Two 6 mm thick fingers form one jaw of a robot's claw, and a cross piece must hold their inner faces 62 mm apart and make them move as one. It sits 99 mm from the jaw's axis and is held by one M6 × 20 screw through each finger. The jaw's motor acts on one finger only; when the package is held by the other, the cross piece must pass on the motor's peak torque of 50 N m. Claws get wet and dirty, and 25 of these are needed a year.

At 99 mm from the axis, 50 N m becomes a side force of 505 N between the two fingers. Held square at both ends, the piece bends most at the ends, with 505 × 31 = 16 N m.

A round bar of 20 mm has a section modulus of 785 mm³, so that is only about 20 MPa in 6061-T6. What really needs the diameter is the joint. With one screw at each end, the flat faces must hold by friction: an M6 tightened to about 6 kN, at a friction of 0.15, holds 900 N, and the 20 mm face keeps the fingers from tilting.

Bright bar needs no turning on its outside. It is faced to 62 mm, which sets the fingers' distance, chamfered 0.5 mm and tapped M6 at both ends. The threads are 17 mm deep; the screws use 14 mm of that, more than twice their diameter, as aluminium should have.

CAD program (CadQuery, mm):

```python
"""Lower bridge."""

import cadquery as cq

PITCH = {4: 0.7, 5: 0.8, 6: 1, 8: 1.25, 10: 1.5, 12: 1.75}
END_THREAD = 17
LEAD_IN = 0.5
LOWER_Z = 31
BRIDGE_D = 20


def tapped(body, thread, mouth, depth):
    """A blind thread, with the tap drill's hole two pitches deeper."""
    pitch = PITCH[thread]
    return (
        body.faces(mouth)
        .workplane(origin=(0, 0, 0))
        .cboreHole(thread - pitch, thread, depth, depth + 2 * pitch)
    )


diameter = BRIDGE_D
length = 2 * LOWER_Z
thread = 6

bar = cq.Workplane("XY").cylinder(length, diameter / 2).edges("%CIRCLE").chamfer(LEAD_IN)
for end in ("<Z", ">Z"):
    bar = tapped(bar, thread, end, END_THREAD)

result = bar
```
